We need the main frame of a hand-held fish grill basket, 50,000 a year. It carries everything else and ends in the handle.

Measure from the hinge axis, along the centre line.
- Lid: hangs on your part at 0 by two wire eyes, 36 mm apart, 5.4 mm inside and 37° off the centre line. It folds back 324°, until it meets the underside of your part, and must not slide off sideways.
- The lid's 4 mm wire lies on your part: 70 mm either side at 143 mm, 14.5 mm at 299 mm, then parallel legs ending at 401 mm.
- Nine 2.2 mm ribs are fixed underneath.
- Locking ring: 3 mm wire, 37 x 12 mm inside, round both handles at 376 mm. It slides back clear of the lid's handle and must never fall off in use.

Load: 8 N of fish at 150 mm and 3 N of basket at 200 mm. A 100 mm wide gloved hand holds it behind the ring, and your part must reach at least 200 mm past the 299 mm point. Heat reaches 300 °C; it is washed often.

The frame hangs from the hand, so the handle's bending sets the wire. In mid-hand, at 490 mm, 8 N x 340 mm and 3 N x 290 mm make about 3,600 N·mm. Two legs of 4 mm wire take that at 285 MPa. Drawn low-carbon S355 yields at 500 MPa or more, and it bends and welds well.

One flat closed loop, bent on a CNC wire bender, does every job but one. Its nose bar is the hinge pin, straight for 40 mm. Its corners stop the eyes, but past about 130° of opening an eye can be pushed round one. So the bar alone doesn't hold the lid sideways all the way round. Two collars do, 7 mm across and 3 mm wide, one inside each eye and the two 21 mm apart over their outer faces: the 5.4 mm eyes can't pass them, and one eye stops the lid before the other can go round its corner. The collars are slipped over the wire's ends. These are butt welded in the middle of the bar, between the eyes, and then each collar is welded on round its inner face, clear of the eye. The sides bow at 230 mm radius to match the lid.

The legs stand 29 mm apart, which leaves the ring 2 mm a side. One leg has a kink about 7.4 mm high at 427 mm. There the handle is 40.4 mm wide, so the 37 mm ring stops, already clear of the lid's handle. Squeezing the legs lets it on in assembly. Behind the kink about 103 mm is left for the hand. Nickel and chromium protect the steel.

The part in CadQuery (millimetres):

```python
"""Lower frame."""

from math import radians, sin, tan
import cadquery as cq

SEAM = 0.2  # between the butted ends of the frame, where a butt weld closes it
FRAME_WIRE = 4  # a fish of 0.8 kg stresses the long handle to 280 MPa
CORNER_R = 7
SWEEP_R = 12
SHOULDER_ANGLE = 30
NECK_X = 299
HANDLE_R = 14.5
NOSE_WIDTH = 48
LOWER_NOSE_ANGLE = 30
LOWER_BOW_R = 230
LONG_HANDLE_X = 530
KINK_X = 427
KINK_LENGTH = 25
KINK_ANGLE = 36
COLLAR_DIAMETER = 7  # the lid's eyes, 5.4 mm inside, can't pass it
COLLAR_WIDTH = 3
COLLAR_SPAN = 21  # over the outer faces of the two, just inside the eyes


def far_side(nose_width, nose_angle):
    """Corners of a frame's side: the nose, the bow where nose and shoulder lines meet, and the neck."""
    front, rear = tan(radians(nose_angle)), tan(radians(SHOULDER_ANGLE))
    x = (HANDLE_R + NECK_X * rear - nose_width / 2) / (front + rear)
    return [(0, nose_width / 2), (x, nose_width / 2 + x * front), (NECK_X, HANDLE_R)]


def rounded_line(path, points, radii):
    """Continue the path from the first point to the last, with a radius at each corner between."""
    points = [cq.Vector(*p) for p in points]
    for before, corner, after, radius in zip(points, points[1:], points[2:], radii):
        back = (before - corner).normalized()
        ahead = (after - corner).normalized()
        half = back.getAngle(ahead) / 2
        start = corner + back * (radius / tan(half))
        middle = corner + (back + ahead).normalized() * (radius / sin(half) - radius)
        end = corner + ahead * (radius / tan(half))
        path = path.lineTo(start.x, start.y).threePointArc((middle.x, middle.y), (end.x, end.y))
    return path.lineTo(points[-1].x, points[-1].y)


def lower_path():
    """One loop, whose ends are butt welded in the middle of the nose bar."""
    corners = [(0, SEAM / 2), *far_side(NOSE_WIDTH, LOWER_NOSE_ANGLE)]
    radii = [CORNER_R, LOWER_BOW_R, SWEEP_R]
    run = KINK_LENGTH / 2
    kink = [(KINK_X - run, HANDLE_R), (KINK_X, HANDLE_R + run * tan(radians(KINK_ANGLE))), (KINK_X + run, HANDLE_R)]
    end = (LONG_HANDLE_X, HANDLE_R)
    path = cq.Workplane("XY").moveTo(*corners[0])
    path = rounded_line(path, [*corners, *kink, end], [*radii, SWEEP_R, CORNER_R, SWEEP_R])
    path = path.threePointArc((LONG_HANDLE_X + HANDLE_R, 0), (LONG_HANDLE_X, -HANDLE_R))
    other_side = [(x, -y) for x, y in reversed([*corners, end])]
    return rounded_line(path, other_side, radii[::-1]).wire()


path = lower_path()
diameter = FRAME_WIRE

result = cq.Workplane("XZ", origin=(0, SEAM / 2, 0)).circle(diameter / 2).sweep(path)

# Collars on the nose bar, which keep the lid from sliding off sideways
for y in (COLLAR_SPAN / 2, COLLAR_WIDTH - COLLAR_SPAN / 2):
    collar = cq.Workplane("XZ", origin=(0, y, 0)).circle(COLLAR_DIAMETER / 2).extrude(COLLAR_WIDTH)  # toward -y
    result = result.union(collar)
```
